- The moving blade of electric shears that cut vine canes up to 15 mm thick.
- Datum: pivot axis, in the face that slides on the fixed hook; positions hold with the shears shut.
- Hook's edge: an arc through (-60, 1), (-36, -9) and (-12, 0). The blade comes from the +y side, must pass this edge along its whole length, and opens by 50°.
- Drive: a gear sector behind the blade, with a 15.98 mm spigot on the axis and a 6 mm pin 23 mm out, at +25°. The pin's end has a 0.6 mm chamfer and stops 0.3 mm short of the sliding face. The blade must lift off both by hand.
- Thickness available: 4.5 mm.
- Two 8 mm stop pins at (19.1, ±23.7) must catch it 3° past each end of the cut, gently.
- Torque: 60 N m at peak.
- Sap, water, grit.
- 30 a year, plus spares.

A cutting edge that meets grit needs hard steel. O1 is laser-cut over thickness, drilled and hardened; then both faces, the bores and the edge are ground, which removes any distortion. O1 rusts in water and sap, so the blade must be wiped and oiled after each day's work, and its bores greased when it is fitted, or it will not lift off by hand.

The edge is straight, from (-60, -9) to (-13, -14). Shut, it has passed the hook everywhere, by about 2.5 mm at the hook's lowest point. The 25° bevel is ground from the back, so the edge lies in the sliding face.

The full 4.5 mm is used. At 60 N m the drive pin pushes with 60 / 0.023 = 2,600 N. Less the pin's gap and chamfer and the hole's 0.5 mm lead-in, 4.5 - 0.3 - 0.6 - 0.5 = 3.1 mm of the hole's wall bears this, at 2,600 / (6 x 3.1) = 140 MPa, which hardened O1 carries easily. The bores are 16 and 6.05 mm, so the blade slips off without a press.

A tang 16 mm wide runs out to 31 mm round the pin hole, which leaves 5 mm of steel beside it. Its parallel flanks are what the stop pins catch, so the blade needs no separate stops.

The model, in build123d:

```python
"""Blade."""

import math
from collections import namedtuple
from build123d import *

Z = Vector(0, 0, 1)
ON = (Align.CENTER, Align.CENTER, Align.MIN)
LEAD_IN = 0.5
BLADE_T = 4.5
DRIVE_PIN_R = 23
BLADE_PIN_HOLE = 6.05
BLADE_BORE = 16
BLADE_L, BLADE_OPEN, BLADE_BEVEL = 60, 50, 25
BLADE_BACK = 17
BLADE_TANG = (31, 16)
BLADE_EDGE = [(-BLADE_L, -9), (-13, -14)]  # shut, it has passed the hook along its whole length
Drilled = namedtuple("Drilled", "at along d depth tap thread ream sink floor", defaults=(0, 0, 0, 0, False))


def reamed(at, along, d, depth):
    return Drilled(Vector(at), along, d, depth, ream=d, sink=d + 2 * LEAD_IN)


def polar(r, angle):
    return r * math.cos(math.radians(angle)), r * math.sin(math.radians(angle))


def on(point, z=Z, x=None):
    """The place at a point whose own z, and if given x, lie along these ways."""
    return Location(Plane(origin=point, x_dir=x, z_dir=z))


BLADE_HOLES = [reamed((0, 0, BLADE_T), -Z, BLADE_BORE, BLADE_T), reamed((*polar(DRIVE_PIN_R, BLADE_OPEN / 2), BLADE_T), -Z, BLADE_PIN_HOLE, BLADE_T)]


def drill(holes):
    """Cuts the holes in the piece that is being built."""
    for h in {h[2:]: h for h in holes}.values():
        with Locations(*[on(like.at, like.along) for like in holes if like[2:] == h[2:]]):
            Cylinder(h.d / 2, h.depth, align=ON, mode=Mode.SUBTRACT)
            if h.tap:
                Cylinder(h.tap / 2, h.thread, align=ON, mode=Mode.SUBTRACT)
            if h.sink:
                Cone(h.sink / 2, 0, h.sink / 2, align=ON, mode=Mode.SUBTRACT)


def blade_blank():
    tip, heel = BLADE_EDGE
    length, width = BLADE_TANG
    tang = [Vector(x, s * width / 2).rotate(Axis.Z, BLADE_OPEN / 2) for x, s in ((14, -1), (length, -1), (length, 1), (16, 1))]  # its flanks meet the stops
    with BuildSketch() as outline:
        with BuildLine():
            Polyline(tip, heel, (9, -14), *tang, (2, BLADE_BACK), (-8, BLADE_BACK))
            ThreePointArc((-8, BLADE_BACK), (-38, 10), tip)
        make_face()
        fillet(outline.vertices().filter_by_position(Axis.X, 0, 20), 8)
        fillet(outline.vertices().sort_by(Axis.X)[-2:], 2)
    return outline.sketch


tip, heel = (Vector(p) for p in BLADE_EDGE)
with BuildPart() as blade:
    extrude(blade_blank(), BLADE_T, dir=Z)
    with Locations(on(heel, Z, heel - tip) * Rot(BLADE_BEVEL, 0, 0)):  # ground cutting edge
        Box(2 * BLADE_L, 40, 10, align=(Align.MAX, Align.CENTER, Align.MIN), mode=Mode.SUBTRACT)
    drill(BLADE_HOLES)

result = blade.part
```
